A battery's negative terminal is a copper post that ends in a round face 16 mm across, but the busbar that will be laser-welded to it is aluminium, and this part has to join the two. Measured from the copper face, an insulating collar surrounds it up to 1.8 mm, and the busbar must lie clear above that. It carries 600 A for six minutes and 300 N from the welding jig, must take a weld ring 12 mm across, and has to show the welder's camera its centre; a million a year are wanted.

Laser-welding aluminium straight to copper gives a brittle seam, so the change of metal is made beforehand, in the solid state. A slug of aluminium 1050 rod is friction-welded to the copper and then turned to size on the post. The slug starts longer, since part of it burns off in the weld.

Finished, the head is 16 mm across, like the copper below it, and 2.8 mm high. Its face stands 1 mm above the collar, so the busbar touches only metal. At 201 mm², 600 A is just 3 A/mm².

A 0.3 mm chamfer leaves a flat 15.4 mm across, wide enough for the 12 mm weld ring. In the middle a conical pit, 2 mm across and 0.6 mm deep, gives the camera its centre and lies well inside the ring. Facing the head last, on the finished post, sets the height of the terminal.

The model, in CadQuery:

```python
"""Negative head. Takes the busbar: an aluminium slug, friction-welded on the copper and then turned to size.

Heights are from an origin 3.4 mm below the copper face."""

import cadquery as cq

FACE_D, FACE_Z, EDGE, PIT_D, PIT_DEPTH = 16, 6.2, 0.3, 2, 0.6
BOND_Z = 3.4

# The flat face takes a laser-welded busbar, which the pit centres.
head = (
    cq.Workplane("XZ")
    .polyline([
        (0, BOND_Z), (FACE_D / 2, BOND_Z), (FACE_D / 2, FACE_Z - EDGE), (FACE_D / 2 - EDGE, FACE_Z),
        (PIT_D / 2, FACE_Z), (0, FACE_Z - PIT_DEPTH),
    ])
    .close()
    .revolve(360, (0, 0, 0), (0, 1, 0))
)

result = head
```
